Fifty thousand of these a year go into the telescopic bar under a server's folding cable arm. The part is pivoted on a fixed bracket and slides inside a longer bar. Measure from the pivot's axis, at the underside that lies on the bracket. The pivot has a 3.5 mm shank and a 6 mm head, set from above. The longer bar is 14.2 mm wide and 3.0 mm high inside, open below, and its end stands 24.5 mm from the pivot with the arm folded. A 3.5 mm stop rivet hangs from its top, 83.5 mm from the pivot, with its head below this part. From there the longer bar must be able to run 40 mm away and 3 mm nearer, and no further. The bracket's wall is 9 mm behind the pivot. Folded, the arm sends 12 N down through this end.

The part has to fill the longer bar closely, yet give the pivot and the stop rivet room. It is a C-section 13.98 mm wide and 2.82 mm high, with 0.2 mm of play each way, roll-formed from 0.91 mm DC01 and zinc-plated.

The open side faces up. Its 8.4 mm gap admits the pivot's 6 mm head, which then holds the floor down on the bracket. The same gap lets the stop rivet through to a slot in the floor. That slot is 3.7 mm wide, with end centres 80.5 and 123.5 mm from the pivot, so it gives the 3 and 40 mm asked for, to within 0.1 mm.

The bar reaches 168.5 mm from the pivot. Of that, 144 mm lies inside the longer bar when folded and 104 mm at full run, which keeps the pair straight. Where it emerges, 12 N at 24.5 mm gives about 42 MPa.

CAD program (FreeCAD, mm):

```python
"""Inner bar. C-section that slides in the outer one, with its floor on z = 0 and the pivot's axis at x = 418.5."""

import FreeCAD as App
import Part
from FreeCAD import Vector

BAR_T = 0.91
BAR_R = 0.5
PLAY = 0.2
SHOULDER_D = 3.5
PIVOT_X = 418.5
OUTER_W = 16
BAR_LIP = 1.4
INNER_X1 = 423
INNER_X0 = 250
STOP_X, RUN, RESERVE = 335, 40, 3  # stop rivet; the outer bar runs out and in so far

INNER_W, INNER_H = OUTER_W - 2 * BAR_T - PLAY, 2 * (BAR_R + BAR_T)
SLOT_W = SHOULDER_D + PLAY


def make_slot(length, width, height):
    """Solid with round ends, centred on the origin, long in x and rising from z = 0."""
    r = width / 2
    x = length / 2 - r
    wire = Part.Wire([
        Part.makeLine(Vector(-x, -r, 0), Vector(x, -r, 0)),
        Part.Arc(Vector(x, -r, 0), Vector(x + r, 0, 0), Vector(x, r, 0)).toShape(),
        Part.makeLine(Vector(x, r, 0), Vector(-x, r, 0)),
        Part.Arc(Vector(-x, r, 0), Vector(-x - r, 0, 0), Vector(-x, -r, 0)).toShape(),
    ])
    return Part.Face(wire).extrude(Vector(0, 0, height))


# flat tube with round sides
length = INNER_X1 - INNER_X0
bar = make_slot(INNER_W, INNER_H, length).cut(
    make_slot(INNER_W - 2 * BAR_T, INNER_H - 2 * BAR_T, length)
)
# turn x to y, y to z and z to x
bar.Placement = App.Placement(
    Vector(INNER_X0, 0, INNER_H / 2), App.Rotation(Vector(1, 1, 1), 120)
)

# opening between the lips
opening_w = INNER_W - INNER_H - 2 * BAR_LIP
opening = Part.makeBox(
    length, opening_w, INNER_H, Vector(INNER_X0, -opening_w / 2, INNER_H / 2)
)

# slot for the stop rivet and hole for the pivot, in the floor
slot = make_slot(RUN + RESERVE + SLOT_W, SLOT_W, BAR_T)
slot.translate(Vector(STOP_X + (RESERVE - RUN) / 2, 0, 0))
pivot = Part.makeCylinder(SLOT_W / 2, BAR_T, Vector(PIVOT_X, 0, 0))

result = bar.cut(opening).cut(slot).cut(pivot)
Part.show(result)
```
